This part joins a servo motor and a strain wave reducer at the front of a robot's wrist, and must keep the two on one axis. Take the wrist body's front face as zero, forward positive. The body has a 92 mm bore and eight M4 threads on a 105 mm circle, whose screws also hold a 116 mm nose in front. The motor's face lies at −4 mm, with a 50 mm pilot and four M4 on a 70 mm circle. The reducer's face lies at +14 mm, with a 60 mm spigot 5 mm long and eight holes for M5 on an 82 mm circle. The lowest of those is spared for a 5 mm vacuum tube, fed from behind by an M8 hose fitting. A 20 kg load acts about 210 mm ahead; torque peaks at 70 N m. Each year takes 400.

The reducer's cam rides on the motor's shaft, so any offset between motor and reducer would make it run unevenly. I therefore turn one 6061-T6 disc and bore both pilots, 50 and 60 mm, in a single chucking.

The disc is 116 mm across and 14 mm thick, flush with the nose, with a 4 mm step that centres it in the body's 92 mm bore. At 18 mm in all it has room for blind threads from both sides: M4, 10 mm deep, for the motor and seven M5, 13 mm deep, for the reducer. Eight clearance holes let the nose's screws pass through to the body.

In the eighth reducer position a 5.2 mm hole takes the vacuum tube, with a recess for an O-ring. The M8 thread behind it is set 1.5 mm nearer the axis, and the two drillings meet inside the disc. No separate pipe is needed.

The model, in build123d:

```python
"""J6 motor flange. X runs forward along the axis and z up; the wrist body's front face, zero in the brief, lies at x = 108."""

import math
from typing import NamedTuple
from build123d import *

PITCH = {3: 0.5, 4: 0.7, 5: 0.8, 6: 1, 8: 1.25, 10: 1.5, 12: 1.75, 16: 2}
TAP_DRILL = {3: 2.5, 4: 3.3, 5: 4.2, 6: 5, 8: 6.8, 10: 8.5, 12: 10.2, 16: 14}
CLEARANCE = {3: 3.4, 4: 4.5, 5: 5.5, 6: 6.6, 8: 9, 10: 11, 12: 13.5, 16: 20}
HEAD = {3: 5.5, 4: 7, 5: 8.5, 6: 10, 8: 13, 10: 16, 12: 18, 16: 24}


def sign(way):
    return -1 if way[0] == "-" else 1


def point(way, level, u=0, v=0):
    return Vector({"X": (level, u, v), "Y": (u, level, v), "Z": (u, v, level)}[way[-1]])


def polar(r, angle):
    return r * math.cos(math.radians(angle)), r * math.sin(math.radians(angle))


def ring(d, count, start=0):
    return [polar(d / 2, start + k * 360 / count) for k in range(count)]


class Holes(NamedTuple):
    way: str
    level: float
    spots: list
    d: float
    depth: float
    kind: str = "drill"  # or "ream", or "tap", with the depth of the full thread
    through: bool = True
    sunk: tuple = ()  # counterbore: diameter and depth

    @property
    def drilled(self):
        return self.depth + (2 * PITCH[self.d] if self.kind == "tap" and not self.through else 0)


class Bolts(NamedTuple):
    """A set of screws: the way their heads look, the level under the heads, and the level where the thread begins."""
    way: str
    head: float
    joint: float
    spots: list
    d: int
    length: int
    norm: str = "ISO4762"

    def about(self, u, v):
        return self._replace(spots=[(a + u, b + v) for a, b in self.spots])

    def clear(self, sunk=0):
        top = self.head + sign(self.way) * sunk
        return Holes(self.way, top, self.spots, CLEARANCE[self.d], abs(top - self.joint), sunk=(HEAD[self.d] + 1, sunk) if sunk else ())

    def tapped(self, through=0):
        depth = through or math.ceil(self.length - abs(self.head - self.joint) + 1.5 * PITCH[self.d])
        return Holes(self.way, self.joint, self.spots, self.d, depth, "tap", bool(through))

    def places(self):
        return [stand(self.way, self.head, *spot) for spot in self.spots]


class Motor(NamedTuple):
    """An AC servo motor: its flange lies on z = 0, its shaft points to +z, its sockets to +x."""
    side: float
    circle: float
    screw: int
    flange: float
    pilot: float
    pilot_high: float
    shaft: int
    shaft_long: float
    end_screw: int
    stator: float
    brake: float
    encoder: float
    encoder_d: float
    sealed: bool = False  # round screwed sockets, where the motor stands in the open
    rear: bool = False  # both sockets on the encoder's back, where the motor slides into a bore

    @property
    def shoulder(self):
        return self.pilot_high + 2

    @property
    def length(self):
        return self.stator + self.brake + self.encoder

    @property
    def power_socket(self):
        if self.rear:
            return self.side / 2 + 3, 7, -self.length
        return (self.side / 2 + 18, 0, -self.stator - self.brake / 2) if self.sealed else (self.side / 2 + 7, 0, 7 - self.stator - self.brake)

    @property
    def encoder_socket(self):
        if self.rear:
            return self.side / 2 + 3, -9, -self.length
        return self.encoder_d / 2 + (14 if self.sealed else 3), 0, -self.stator - self.brake - self.encoder / 2


def stand(way, level, u=0, v=0, x_dir=None):
    """A place on a face, with z out of the face."""
    return Plane(point(way, level, u, v), x_dir=x_dir or point(way, 0, 1, 0), z_dir=point(way, sign(way))).location


FIT = 0.02  # a pilot's radius under its bore's
AIR_THREAD = 8
J5_MOTOR = Motor(60, 70, 4, 8, 50, 3, 14, 30, 5, 67, 30, 22, 50)
J6_MOTOR = J5_MOTOR._replace(shaft_long=25, stator=48, rear=True)
BODY_END = 108
NOSE_R = 58
J6_MOTOR_FACE = 104
J6_SEAT = 122
J6_PILOT = 92
J6_SPIGOT_R = 30
J6_MOTOR_BOLTS = Bolts("-X", J6_MOTOR_FACE - J6_MOTOR.flange, J6_MOTOR_FACE, ring(J6_MOTOR.circle, 4, 45), 4, 16)
J6_CASE_HOLES = ring(82, 8, -90)  # the air tube passes through the first
J6_CASE_BOLTS = Bolts("+X", 131, J6_SEAT, J6_CASE_HOLES[1:], 5, 20)
NOSE_BOLTS = Bolts("+X", J6_SEAT + 6, BODY_END, ring(105, 8, 22.5), 4, 30)
AIR_AT = J6_CASE_HOLES[0]
AIR_FEED = (0, -39.5)
AIR_TUBE = 5
AIR_TUBE_GLAND = (8.3, 2.6)
SHEETS = {"X": Plane.YZ, "Y": Plane.XZ, "Z": Plane.XY}
CUT = Mode.SUBTRACT


def outline(points):
    """A sketch through corners (u, v) or (u, v, radius)."""
    with BuildSketch(mode=Mode.PRIVATE) as sketch:
        with BuildLine():
            Polyline(*[p[:2] for p in points], close=True)
        make_face()
        for u, v, r in (p for p in points if len(p) == 3):
            fillet(sketch.vertices().sort_by_distance((u, v, 0))[0], r)
    return sketch.sketch


def discs(d, *spots):
    with BuildSketch(mode=Mode.PRIVATE) as sketch:
        with Locations(*spots or [(0, 0)]):
            Circle(d / 2)
    return sketch.sketch


def laid(axis, level, sketch):
    return Pos(point(axis, level)) * (SHEETS[axis] * sketch)


def prism(axis, sketch, start, end, draft=0, mode=Mode.ADD):
    """Extrudes a sketch along an axis from one level to another, narrowing by the draft."""
    way = point(axis, math.copysign(1, end - start))
    faces = [f if f.normal_at().dot(way) > 0 else -f for f in laid(axis, start, sketch).faces()]
    return extrude(faces, abs(end - start), taper=draft, mode=mode)


def turned(axis, profile, spot=(0, 0), mode=Mode.ADD):
    """Revolves a profile of (radius, level) or (radius, level, fillet) about an axis through a spot."""
    centre, along, radial = point(axis, 0, *spot), point(axis, 1), point(axis, 0, -1, 0)
    section = Plane(centre, x_dir=radial, z_dir=radial.cross(along)) * outline(profile)
    return revolve(section.faces(), Axis(centre, along), mode=mode)


def drill(*patterns):
    for h in patterns:
        steps = [(h.d, h.depth), *([h.sunk] if h.sunk else []), *([(TAP_DRILL[h.d], h.drilled)] if h.drilled > h.depth else [])]
        for d, depth in steps:
            prism(h.way[1], discs(d, *h.spots), h.level, h.level - sign(h.way) * depth, mode=CUT)


def lathe_work(axis, outside, inside=()):
    turned(axis, [*outside, *(inside[::-1] or [(0, outside[-1][1]), (0, outside[0][1])])])


def land(r, start, end, first=0, last=0):
    """A cylinder in a profile, with a chamfer at its first or last end: negative on a shaft, positive in a bore."""
    return [*([(r + first, start)] if first else []), (r, start + abs(first)), (r, end - abs(last)), *([(r + last, end)] if last else [])]


J6_MOTOR_FLANGE = (land(J6_PILOT / 2 - FIT, J6_MOTOR_FACE, BODY_END, -0.5) + land(NOSE_R, BODY_END, J6_SEAT, -0.5, -0.5),
                   land(J6_MOTOR.pilot / 2, J6_MOTOR_FACE, J6_SEAT - 6, 0.5) + land(J6_SPIGOT_R, J6_SEAT - 6, J6_SEAT, 0, 0.5))
J6_MOTOR_FLANGE_HOLES = [Holes("+X", J6_SEAT, NOSE_BOLTS.spots, CLEARANCE[4], J6_SEAT - BODY_END), J6_CASE_BOLTS.tapped(), J6_MOTOR_BOLTS.tapped(),
                         Holes("-X", J6_MOTOR_FACE, [AIR_FEED], AIR_THREAD, 8, "tap", False), Holes("+X", J6_SEAT, [AIR_AT], AIR_TUBE + 0.2, 9, through=False, sunk=AIR_TUBE_GLAND)]

with BuildPart() as flange:
    lathe_work("X", *J6_MOTOR_FLANGE)
    drill(*J6_MOTOR_FLANGE_HOLES)

result = flange.part
```
